Background: this plate is the arm that carries a trainer's hand-crank drive from a vertical swivel tube. Datum: the crank shaft on the plate's middle plane; X toward the tube, Z up, in mm.

- Swivel tube: 52 across, axis at X 290, from Z −65 to −11. A 5 mm stop ring surrounds its foot on this side.
- Two pairs of gussets brace the plate's sides out to 55 from the tube's axis.
- Bearing hub: 42 across, through the plate at the datum.
- Motor at (198, −41): pilot 25, six M5 threads evenly spaced on a 56 circle. It must move 6 toward the shaft and 2 away to tension a belt.
- Cover posts, 10 across: (96, 43), (83, −76), (252, −2), (−34, −46). M8 × 1 sensor: (33, −12).
- Load: 24 Nm about the vertical, reversing every turn; also 150 N down at X −90, 268 to one side.
- 200 a year.

The reversing 24 Nm bends the plate in its weak direction, and the welds at the tube end suffer first. Above the stop ring the plate meets the tube over only 46 mm: at 8 mm thick that is 491 mm³ and a range of 98 MPa. The plate is therefore deepened to 96 mm where the gussets end. There it has 1,024 mm³, and the range falls to 47 MPa. A 5 mm plate would see about 120 MPa at the same weld.

The downward hand load bends the 46 mm root with 150 N × 354 mm = 53 Nm, or 19 MPa, and twists it with 150 N × 268 mm = 40 Nm, or about 46 MPa of shear.

The hub and posts pass through close holes, which locate them for welding. The motor's pilot and four of its screws get slots along the belt's line. The sensor's thread is tapped after welding. A 56 mm window lies between shaft and motor.

Everything is a flat outline, so S235 plate is laser cut, welded into the beam and powder coated.

The part in CadQuery (millimetres):

```python
"""Head plate. It stands on the stop ring, and is deepened where the gussets end.

Drawn flat: Y is the height, and the thickness runs from Z 0 to 8. The crank shaft is at (-278, 775), not at the origin.
"""

import math
import cadquery as cq


def polar(r, angle, about=(0, 0)):
    return (about[0] + r * math.cos(math.radians(angle)), about[1] + r * math.sin(math.radians(angle)))


ARM_AXLE = (-278, 775)
SWIVEL_X = 12
PLATE_T = 5
BEAM_PLATE_T = 8
SLIDER_TOP_Z = 703
POST_D = 10
HEAD_POSTS = [(-182, 818), (-195, 699), (-26, 773), (-312, 729)]
B6002 = (15, 32, 9, 20.4)
ARM_HUB = (B6002, 42, -6, 42)
MOTOR_PILOT = 25
MOTOR_PCD = 56
MOTOR_HOLES = range(0, 360, 60)
ARM_SLIDE = (-6, 2)
ARM_INDEX = polar(35, -20, ARM_AXLE)
ARM_CENTRES, ARM_MOTOR_WAY = 201.95, -11.7  # centres of an HTD 5M belt of 600
ARM_MOTOR = polar(ARM_CENTRES, ARM_MOTOR_WAY, ARM_AXLE)
SPIGOT_D = 40
SPIGOT_FLANGE = (64, 5)
BUSH = (SPIGOT_D, 44, 14, 52, 2)  # bore, outside, length, flange, its thickness
SWIVEL_D = 52
SWIVEL_TOP_Z = 764
SWIVEL_FOOT_Z = SLIDER_TOP_Z + SPIGOT_FLANGE[1] + BUSH[4]


def rounded(corners):
    """A polygon of (x, y, corner radius)."""
    points = [c[:2] for c in corners]
    s = cq.Sketch().polygon(points + points[:1])
    for x, y, r in corners:
        if r:
            s = s.reset().vertices(cq.selectors.NearestToPointSelector((x, y, 0))).fillet(r)
    return s.reset()


def plate(outline, thickness, holes=(), slots=()):
    """A flat piece with holes (x, y, diameter) and slots (x, y, overall length, width, angle)."""
    p = cq.Workplane("XY").placeSketch(outline).extrude(thickness)
    for x, y, d in holes:
        p = p.cut(cq.Workplane("XY").center(x, y).circle(d / 2).extrude(thickness))
    for x, y, length, width, angle in slots:
        p = p.cut(cq.Workplane("XY").center(x, y).slot2D(length, width, angle).extrude(thickness))
    return p


def motor_screws(at, way):
    """The four of a motor's six holes that lie beside the belt's strands, where a key reaches them with the belt on."""
    return [polar(MOTOR_PCD / 2, way + angle, at) for angle in MOTOR_HOLES if angle % 180]


def motor_slots(at, way, slide):
    """A motor slides along its belt to tension it."""
    openings = [(at, MOTOR_PILOT + 0.4), *((q, 5.8) for q in motor_screws(at, way))]
    return [(*polar(sum(slide) / 2, way, q), slide[1] - slide[0] + d, d, way) for q, d in openings]


HEAD_PLATE_TAPS = [(*ARM_INDEX, 8)]
RING_TOP_Z, PLATE_TOP_Z = SWIVEL_FOOT_Z + PLATE_T, SWIVEL_TOP_Z - 3

root = SWIVEL_X - SWIVEL_D / 2
outline = rounded([(root, RING_TOP_Z, 0), (root, PLATE_TOP_Z, 0), (root - 2.5, SWIVEL_TOP_Z, 3), (root - 2.5, 788, 8), (-142, 788, 20), (-175, 831, 12), (-322, 815, 35), (-323, 719, 12),
                   (-200, 688, 14), (-130, 713, 20), (-112, 692, 10), (-39, 692, 4), (-34, RING_TOP_Z, 6)])
holes = [(*ARM_AXLE, ARM_HUB[1] + 0.2), (-180, 758, 56), *((*q, POST_D + 0.2) for q in HEAD_POSTS), *HEAD_PLATE_TAPS]

result = plate(outline, BEAM_PLATE_T, holes, motor_slots(ARM_MOTOR, ARM_MOTOR_WAY, ARM_SLIDE))
```
